Design the end segment of a robot's finger; thumbs use it too, and we need 30 a year. The datum is its joint, a 2 mm pin across a fork that is 10.6 mm wide inside and 9.2 deep from the pin to its floor. The segment before it is 16 wide and 15 thick, with its end rounded about the pin. A steel link 1.5 thick curls your part through 90°, by a 2 mm pin 4 mm toward the finger's back and 4 mm toward the hand; at full bend its lever is 2.75 mm. A return spring, 3.5 across in 0.45 wire, hooks on that same pin 3.2 mm off centre and pulls with up to 8.5 N. At the tip goes a force pad with a 6.1 × 8.1 socket 4.2 deep; it starts 13 mm from the joint and takes 20 N. Its 0.6 mm lead must reach the hand past the joint without being pulled.

The shape is small and full of crossing slots, which suits PA12 powder printing; afterwards only the pin holes are opened and, where it is tight, the pad's stub is filed. The pivot hole is 2.05, so that it turns on its pin. The link's pin is pressed into 1.95.

A 10 mm tongue enters the fork with 0.3 to each side. Its crank sweeps a radius of 8.5 and so clears the fork's floor by 0.7. A 2.1 mm slit takes the link, and a 0.8 one the spring's hook, with a trough beside it where the coils lie when the finger is bent.

At full bend, 20 N on the pad, some 17.5 mm out, and the spring's 8.5 N on a lever of 4 mm make the link push with about 140 N. Spread over 7 mm of 2 mm pin, that is 10 MPa, little for nylon.

The pad sits on a 6 × 8 stub, 4 long. Its socket leaves 0.05 to each side, less than the 0.2 or so by which powder prints vary, so a tight stub is filed before the pad is glued on. Its lead runs through a 3 mm tunnel, then makes one loose turn round the joint in a 1.4 mm recess. The turn starts on the palm's side and goes by the hand's side to the finger's back, so bending only opens it, from a radius of 2.3 mm to 3.1; laid the other way round, it would tighten on its hub.

The model, in CadQuery:

```python
"""Third phalanx."""

import math
import cadquery as cq

PHALANX = (45, 28, 22)
FINGER_T = 15
FINGER_W = 16
TONGUE_T = 10
LINK_SLOT = 2.1
PIN_D = 2
PIN_TIGHT = 1.95
PIN_FREE = 2.05
SPRING_Y = -3.2
SPRING_D = 3.5
SPRING_NECK = 4
HOOK_SLIT = 0.8
CRANK = (4, 4)
PAD_L = 9
TUNNEL_AT, TUNNEL_D = (-1.2, 4.3), 3  # the touch pad's lead runs inside each phalanx
TURN_HUB = 3.8
TURN_ROOM = 7.8
TURN_DEEP = 1.4

KNUCKLE_R = FINGER_T / 2
root = -KNUCKLE_R - 0.5
end = PAD_L - PHALANX[2]


def across(y):
    """A sketch plane at the given y: local x is X, local y is Z, and extrusions run towards -Y."""
    return cq.Workplane("XZ", origin=(0, y, 0))


body = (
    cq.Workplane("XY", origin=(0, 0, end))
    .rect(FINGER_T, FINGER_W)
    .extrude(root - end)
    .edges("|Z")
    .fillet(2.4)
)
peg = (
    cq.Workplane("XY", origin=(0, 0, end - 4))
    .rect(6, 8)
    .extrude(4)
    .edges("|Z")
    .fillet(1)
)

# The slit tongue that every phalanx starts with: its pivot, the crank that curls it,
# and on one side the room for the lead's turn.
tongue = (
    across(TONGUE_T / 2)
    .polyline([
        (-2.3, -KNUCKLE_R - 1),
        (KNUCKLE_R - 0.5, -KNUCKLE_R - 1),
        (CRANK[0] + 2.8, CRANK[1]),
        (CRANK[0] - 2, CRANK[1] + 2),
        (-2.3, 2.7),
    ])
    .close()
    .extrude(TONGUE_T)
    .union(across(TONGUE_T / 2).circle(7.6 / 2).extrude(TONGUE_T))
    .union(across(TONGUE_T / 2).moveTo(*CRANK).circle(5.6 / 2).extrude(TONGUE_T))
)
link_slot = (
    across(LINK_SLOT / 2)
    .moveTo(-10, root)
    .rect(20, 10 - root, centered=False)
    .extrude(LINK_SLOT)
)
turn_room = (
    across(TONGUE_T / 2)
    .polyline([(-TURN_ROOM, root), (0, root), (0, 0), (1.5, 0), (1.5, 10), (-TURN_ROOM, 10)])
    .close()
    .extrude(TURN_DEEP)
    .union(across(TONGUE_T / 2).circle(TURN_ROOM / 2).extrude(TURN_DEEP))
    .cut(across(TONGUE_T / 2).circle(TURN_HUB / 2).extrude(TURN_DEEP))
    .cut(across(TONGUE_T / 2).moveTo(*CRANK).circle((PIN_D + 2.4) / 2).extrude(TURN_DEEP))
)
pivot_hole = across(FINGER_W).circle(PIN_FREE / 2).extrude(2 * FINGER_W)
crank_hole = across(FINGER_W).moveTo(*CRANK).circle(PIN_TIGHT / 2).extrude(2 * FINGER_W)

slit_y = SPRING_Y + HOOK_SLIT / 2
hook_slit = (
    across(slit_y)
    .polyline([
        (CRANK[0] - 4, CRANK[1]),
        CRANK,
        (CRANK[0], CRANK[1] - 2.2),
        (FINGER_T, CRANK[1] - 2.2),
        (FINGER_T, FINGER_T),
        (CRANK[0] - 4, FINGER_T),
    ])
    .close()
    .extrude(HOOK_SLIT)
    .union(
        across(slit_y)
        .moveTo(CRANK[0] - 2.5, CRANK[1] + 1)
        .slot2D(math.hypot(5, 2) + SPRING_D + 0.9, SPRING_D + 0.9, math.degrees(math.atan2(2, -5)))
        .extrude(HOOK_SLIT)
    )
)

# the spring's coils lie here in a fist
coil_u = CRANK[0] - SPRING_NECK + 0.5
coil_v = CRANK[1] - SPRING_D / 2 - 0.1
coil_room = (
    across(0)
    .moveTo(-KNUCKLE_R, coil_v)
    .rect(coil_u + KNUCKLE_R, KNUCKLE_R - coil_v, centered=False)
    .extrude(TONGUE_T / 2)
)

tunnel = (
    cq.Workplane("XY", origin=(0, 0, end - 4))
    .moveTo(*TUNNEL_AT)
    .circle(TUNNEL_D / 2)
    .extrude(root - end + 4)
)

result = (
    body.union(peg)
    .union(tongue)
    .cut(link_slot)
    .cut(turn_room)
    .cut(pivot_hole)
    .cut(crank_hole)
    .cut(hook_slit)
    .cut(coil_room)
    .cut(tunnel)
)
```
